In a walking robot, a servo lifts one leg of a pair and lowers the other by pushing a bar sideways. This part joins the servo's disc to the bar's slide block. Ten are needed a year.

Datum: centre of the disc's face; distances run forward from it.
- Disc: 22 mm across, four M2 threads on a 16 mm circle at 45° to the upright. Its centre screw needs a 6 mm opening.
- Turning 43° either way from upright must carry the block 7.5 mm sideways.
- The block runs on a steel sleeve with a 7 mm collar. The collar's rear face lies 12 mm forward, and the 4.5 mm sleeve reaches 8.2 mm back from it. An M3 screw, head 5.7 mm, enters from behind.
- Screw heads stand below, up to 10 mm under the axis, from 7.4 mm forward.
- The servo stalls at 1.5 N m.

A sideways travel of 7.5 mm at 43° sets the pin's radius: 7.5 / sin 43° = 11 mm. At stall the pin then bears 136 N upright and 186 N at the ends of travel.

The pin's collar stands 12 mm from the disc, so the arm is solid to that height and holds the sleeve over its full 8.2 mm. Below the axis the same thickness would strike the screw heads, so the hub there is only a 4 mm plate. A ramp joins the two. Two disc screws pass through the plate, and the other two lie sunk in the arm.

It is printed solid in PLA on the face that meets the disc, which gives that face flat from the bed. The pin's sideways load then lies along the layers, which is their strong way. Only its tilt pulls across them: the block's middle stands 11.4 mm ahead of the plate, and 186 N there bends the arm's foot with 2.1 N m. That is about 3 MPa, where printed PLA bears some 20 MPa across its layers. The arm keeps a 7 mm radius round the pin. The sleeve's seat is drilled to 4.55 mm for glue. A 6.2 mm recess behind it takes the screw's head.

The part in CadQuery (millimetres):

```python
"""Lift crank. Origin on the lift disc's face; the axis is x. The arm is solid up to the pin's collar, and two disc screws lie sunk in it."""

import math
import cadquery as cq

LEAD = 0.4  # lead-in chamfers
LAYER = 0.2  # of the printer
M2_CLEAR = 2.4
HEAD_ROOM = 6.2
SLEEVE_D = 4.5
COLLAR_T = 0.8
LONG_JOURNAL = 8.2
SHORT_JOURNAL = 5.2
CRANK_SLEEVE = (LONG_JOURNAL, SHORT_JOURNAL)  # seated and running length of the pin's sleeve
GLUED = 0.05
PLAY = 0.1
SLEEVE_SEAT = SLEEVE_D + GLUED
PIVOT_GAP = COLLAR_T + PLAY  # from the piece that holds a sleeve to the one that runs on it
AX_FACE = 16
AX_DISC_Z = 21
DISC_PCD = 16  # Robotis output disc: four M2 on a 16 mm circle
DISC_HOLES = [(DISC_PCD / 2 * math.cos(a), DISC_PCD / 2 * math.sin(a)) for a in map(math.radians, (45, 135, 225, 315))]
DISC_ACCESS = 6
YOKE_X = -20
SHOULDER_T = 8
CRANK_R, CRANK_T, CRANK_HUB_R, CRANK_EYE_R = 11, 4, 11, 7
CRANK_RAMP = (-2, 2)  # between these heights the hub's plate rises to the solid arm
LEG_T = 8
LEG_X = YOKE_X + SHOULDER_T + PIVOT_GAP + LEG_T / 2
LINK_X = LEG_X + LEG_T / 2 + PIVOT_GAP

CRANK_X = YOKE_X + AX_DISC_Z - AX_FACE
CRANK_ARM_T = LINK_X - COLLAR_T - CRANK_X

flank, sunk = math.asin((CRANK_HUB_R - CRANK_EYE_R) / CRANK_R), CRANK_ARM_T - CRANK_SLEEVE[0]
hub_y, hub_z = CRANK_HUB_R * math.cos(flank), CRANK_HUB_R * math.sin(flank)
eye_y, eye_z = CRANK_EYE_R * math.cos(flank), CRANK_R + CRANK_EYE_R * math.sin(flank)

crank = (
    cq.Workplane("YZ")
    .moveTo(hub_y, hub_z)
    .lineTo(eye_y, eye_z)
    .threePointArc((0, CRANK_R + CRANK_EYE_R), (-eye_y, eye_z))
    .lineTo(-hub_y, hub_z)
    .threePointArc((0, -CRANK_HUB_R), (hub_y, hub_z))
    .close()
    .extrude(CRANK_ARM_T)
    .faces(">X")
    .chamfer(LEAD)
)

# the hub stays a plate, which passes behind the screw heads below the axis
relief = (
    cq.Workplane("XZ", origin=(0, CRANK_HUB_R + 1, 0))
    .polyline([
        (CRANK_T, -CRANK_HUB_R - 1),
        (CRANK_ARM_T, -CRANK_HUB_R - 1),
        (CRANK_ARM_T, CRANK_RAMP[1]),
        (CRANK_T, CRANK_RAMP[0]),
    ])
    .close()
    .extrude(2 * (CRANK_HUB_R + 1))
    .edges("|Y").edges("<X").edges(">Z")
    .fillet(1)
)
crank = crank.cut(relief)

# centre hole and four screws of the servo disc, then the pin's sleeve
crank = (
    crank.copyWorkplane(cq.Workplane("YZ", origin=(CRANK_ARM_T, 0, 0)))
    .pushPoints([(0, 0)])
    .hole(DISC_ACCESS)
    .pushPoints(DISC_HOLES)
    .hole(M2_CLEAR)
    .pushPoints([(y, z) for y, z in DISC_HOLES if z > 0])
    .hole(4.2, CRANK_ARM_T - CRANK_T)
    .pushPoints([(0, CRANK_R)])
    .cskHole(SLEEVE_SEAT, SLEEVE_SEAT + 2 * LEAD, 90)
)

# takes the head of the pin's screw
crank = crank.cut(cq.Workplane("YZ", origin=(0, 0, CRANK_R)).circle(HEAD_ROOM / 2).extrude(sunk))

# two layers of straight bridges roof that hole
for layers, width in ((1, HEAD_ROOM), (2, SLEEVE_SEAT)):
    crank = crank.cut(
        cq.Workplane("XY", origin=(sunk, 0, CRANK_R))
        .box(layers * LAYER, width, SLEEVE_SEAT, centered=(False, True, True))
    )

result = crank
```
